Three concentric shafts run down a robot's forearm, each with its own gear at the rear. This gear drives the middle one, a tube, and also carries the rear bearing of the shaft inside it. Distances run forward from that bearing's rear face.

- Inner shaft's bearing: 35 mm outside, from 0 to 11 mm, bonded in.
- Tube: 35 involute spline teeth, module 0.8, 25°, profile shift 0.1 mm, 29.98 mm over the tips, from 12 to 29 mm; to be a press fit.
- The tube's own bearing starts at 39 mm. The gear must bear on its inner ring, which is 30 to 38 mm across.
- Driving pinion: 30 teeth, module 2, 20°, from 10 to 32 mm, 104 mm off the axis.
- The wheel behind has its face at 7 mm, with a 50 mm recess, 8 mm deep. The wheel ahead starts at 35 mm, with a 55 mm mouth.
- Peak torque 74 N m, in grease. Flanks can't be ground; 0.25 mm of play is allowed.
- 300 a year.

At 104 mm and module 2 the pair has 104 teeth, so this gear has 74 and is 152 mm across. Its rim runs from 11 to 31 mm, inside the pinion's width and clear of both neighbours.

The two hubs reach into those neighbours. The rear one is 46 mm across, fits the 50 mm recess and holds the 35 mm bearing in a seat with 0.02 mm of play for the bonding compound. The front one is 37.5 mm across, enters the 55 mm mouth and ends at 39 mm against the inner ring, without touching the bearing's seal.

The hub's splines are broached to 29.94 mm at their roots, so the tube's tips press in by 0.04 mm and centre the gear. At peak the flanks bear 74,000 / (35 × 0.97 × 17 × 14.5), about 9 MPa.

The gear is turned, broached and hobbed from 16MnCr5, then case-hardened. Each tooth is cut 0.12 mm thin, 0.05 for play and 0.07 for distortion, and the bearing seat is ground last. Hardening also moves the roots of the hub's splines, so they are measured after it, and the tube's tips are ground 0.04 mm larger.

The model, in CadQuery:

```python
"""Gear of the middle shaft, which drives the robot's fifth joint (J5). z runs forward, and the brief's zero is at z = 158."""

import math
import cadquery as cq


def polar(r, angle):
    return r * math.cos(math.radians(angle)), r * math.sin(math.radians(angle))


CHAMFER = 0.5
PLAY = 0.06  # off the diameter of the hub's spline roots
SLIP = 0.02  # on the diameter of sliding seats for bearings and gears
BACKLASH, QUENCH = 0.05, 0.0005
SPLINE_D, SPLINE_MODULE, SPLINE_TEETH = 30, 0.8, 35
SPLINE_ANGLE = 25
MODULE, TEETH = 2, 74


def half_gap(module, teeth, r, thinned, pressure_angle=20):
    """Half the angle of the gap between two involute teeth at a radius."""
    pitch = module * teeth / 2
    pressure = math.radians(pressure_angle)
    roll = math.acos(min(pitch * math.cos(pressure) / r, 1))
    involute = math.tan(roll) - roll - (math.tan(pressure) - pressure)
    return math.degrees((math.pi * module / 4 + thinned / 2) / pitch + involute)


# The half section, anticlockwise, with its square outer corners chamfered
seat, c = (35 + SLIP) / 2, CHAMFER
section = [
    (seat + c, 158), (23 - c, 158), (23, 158 + c), (23, 169),
    (76 - c, 169), (76, 169 + c), (76, 189 - c), (76 - c, 189),
    (18.75, 189), (18.75, 197 - c), (18.75 - c, 197),
    (15 + c, 197), (15, 197 - c), (15, 187), (14, 187),
    (14, 169 + c), (14 + c, 169), (seat, 169), (seat, 158 + c),
]
blank = cq.Workplane("XZ").polyline(section).close().revolve(360, (0, 0, 0), (0, 1, 0))

# Spur teeth, one of them on +x
pitch = MODULE * TEETH / 2
root, tip = pitch - 1.25 * MODULE, pitch + 1.05 * MODULE
thinned = round(BACKLASH + QUENCH * MODULE * TEETH, 2)
foot, middle, end = [
    polar(r, half_gap(MODULE, TEETH, r, thinned)) for r in (root, 0.55 * root + 0.45 * tip, tip)
]
gap = (
    cq.Workplane("XY", origin=(0, 0, 169))
    .moveTo(foot[0], -foot[1])
    .threePointArc((middle[0], -middle[1]), (end[0], -end[1]))
    .lineTo(end[0] + 1, 0)
    .lineTo(*end)
    .threePointArc(middle, foot)
    .close()
    .extrude(20)
    .val()
)
gaps = cq.Workplane("XY").polarArray(0, 180 / TEETH, 360, TEETH).eachpoint(lambda loc: gap.moved(loc))

# The broach for the splined hub
shift = ((SPLINE_D - 0.2) / SPLINE_MODULE - SPLINE_TEETH - 2) / 2
spline_thinned = -2 * shift * SPLINE_MODULE * math.tan(math.radians(SPLINE_ANGLE))
flank = [
    (r, 180 / SPLINE_TEETH - half_gap(SPLINE_MODULE, SPLINE_TEETH, r, spline_thinned, SPLINE_ANGLE))
    for r in (SPLINE_D / 2 - depth for depth in (1.1, 0.55, PLAY / 2))
]
broach = cq.Workplane("XY", origin=(0, 0, 168))
for k in range(SPLINE_TEETH):
    angle = k * 360 / SPLINE_TEETH
    rising = [polar(r, angle - half) for r, half in flank]
    falling = [polar(r, angle + half) for r, half in reversed(flank)]
    broach = broach.lineTo(*rising[0]) if k else broach.moveTo(*rising[0])
    broach = (
        broach.threePointArc(rising[1], rising[2])
        .threePointArc(polar((SPLINE_D - PLAY) / 2, angle), falling[0])
        .threePointArc(falling[1], falling[2])
    )
broach = broach.close().extrude(19)

result = blank.cut(gaps).cut(broach)
```
